Four of these on each toy car keep the two axles from sliding sideways; that makes 200,000 a year.

Datum: the outside of the steel cheek in which the axle turns.

- Axle: plain 2 mm steel rod with 0.2 mm end chamfers and no groove or flat. It turns in a 2.2 mm hole.
- The part turns with the axle and starts 0.5 mm from the cheek, set against a feeler. On the driven axle the feeler stays in until the pulley is on.
- A pupil fits it by hand from the axle's end, up to 29.5 mm from the cheek, without tools.
- On the driven axle, a pulley hub of 4.6 mm diameter is later pushed against its far side, which must then lie 3.5 mm from the cheek.
- Load: light sideways knocks from the wheels.
- The chassis lies 8 mm above the axle.
- Indoors and dry outdoors.

A plain rod offers nothing to lock on, so the ring must grip by its own stretch and still slide up to 29 mm under a thumb. The bore is 1.9 mm on a 2 mm axle, a stretch of about 5 %. Soft LDPE takes that all round; a stiffer plastic would need more push.

The length is 3 mm: from the 0.5 mm gap at the cheek to the hub's stop at 3.5 mm. The outside is 5.2 mm, wide enough to bear on the cheek around its 2.2 mm hole and to meet nearly all of the pulley's hub.

A 0.3 mm lead-in at the end that goes on first finds the axle. The outside tapers by 1° toward the other end, whose edge is rounded to 0.3 mm. Injection moulding suits 200,000 a year: the cavity forms the outside and a core pin the bore.

CAD program (build123d, mm):

```python
"""Collar. Its end toward the cheek is on z = 0, 0.5 mm from the cheek's outside, and +z points away from the cheek."""

from math import radians, tan
from build123d import *

DRAFT = 1
LEAD_IN = 0.3  # at the mouths of pressed bores
EDGE_R = 0.3
GRIP_D = 1.9  # the bore, pressed on the plain 2 mm axle
COLLAR_D, COLLAR_L = 5.2, 3
SLOPE = tan(radians(DRAFT))


def half_section(points):
    """The outline (radius, height) of a round piece, ready to revolve about z. A third number rounds that corner."""
    with BuildSketch(Plane.XZ) as section:
        with BuildLine():
            Polyline([point[:2] for point in points], close=True)
        make_face()
        for radius, height, rounding in (point for point in points if len(point) == 3):
            fillet(section.vertices().sort_by_distance((radius, height, 0))[0], rounding)
    return section.sketch


bore, outside = GRIP_D / 2, COLLAR_D / 2
with BuildPart() as collar:
    revolve(half_section([(bore + LEAD_IN, 0), (outside, 0), (outside - COLLAR_L * SLOPE, COLLAR_L), (bore, COLLAR_L), (bore, LEAD_IN)]), Axis.Z)
    fillet(collar.edges().group_by(Axis.Z)[-1].sort_by(SortBy.LENGTH)[-1], EDGE_R)

result = collar.part
```
